At the bottom of a gear pump hanging in a grease tank, a fine gauze disc needs a guard that holds it in place and protects it when a mechanic wipes the intake twice a year. The gauze has a rim 22 mm outside and 19 mm inside, lying flush in the pump's flat 41 mm end face and centred on it; four M4 screws that clamp the whole pump together pass through the guard on a 15 mm radius, at 55°, 175°, 235° and 355° seen from above, with 7.6 mm spring washers under their heads. About 3,000 mm³ of NLGI 000 grease a second must pass at 5 to 40 °C on its way to a 4.5 mm suction port, some coolant may get into the tank, the tank's floor is 24.5 mm below the end face, and production is 8,000 pumps a year with one guard each.

A flat disc under the pump's own screws holds the gauze without any fastener of its own. It is stamped from 0.5 mm stainless steel 304, which does not rust if coolant reaches the grease.

The disc is 41 mm across, like the pump's end face, with four 4.5 mm holes for the screws. Seven 5 mm holes let the grease in: one in the centre and six on a 6.5 mm radius. The outer ones end 9 mm from the centre, inside the gauze's opening of 9.5 mm radius, so solid metal bears on the whole rim.

Together they open 7 x 19.6 = 137 mm², over eight times the 16 mm² of the suction port. The grease passes at only 3,000 / 137 = 22 mm/s, so the guard adds little resistance.

The webs between the holes are 1.5 mm, three times the sheet's thickness, which round punches cut without distorting them.

The model, in OpenSCAD:

```openscad
// Strainer.

$fn = 96;

screw_hole = 4.5;  // for M4
pump_d = 41;
idler_angle = 205;
pump_screws = [for (a = [30, 150, 210, 330]) polar(15, idler_angle + a)];
strainer_t = 0.5;
strainer_hole = 5;
strainer_holes = [[0, 0], for (k = [0:5]) polar(6.5, 60 * k)];

function polar(radius, angle) = [radius * cos(angle), radius * sin(angle)];

module plate_outline() {
    difference() {
        circle(d = pump_d);
        for (p = pump_screws)
            translate(p) circle(d = screw_hole);
    }
}

linear_extrude(strainer_t)
    difference() {
        plate_outline();
        for (p = strainer_holes)
            translate(p) circle(d = strainer_hole);
    }
```
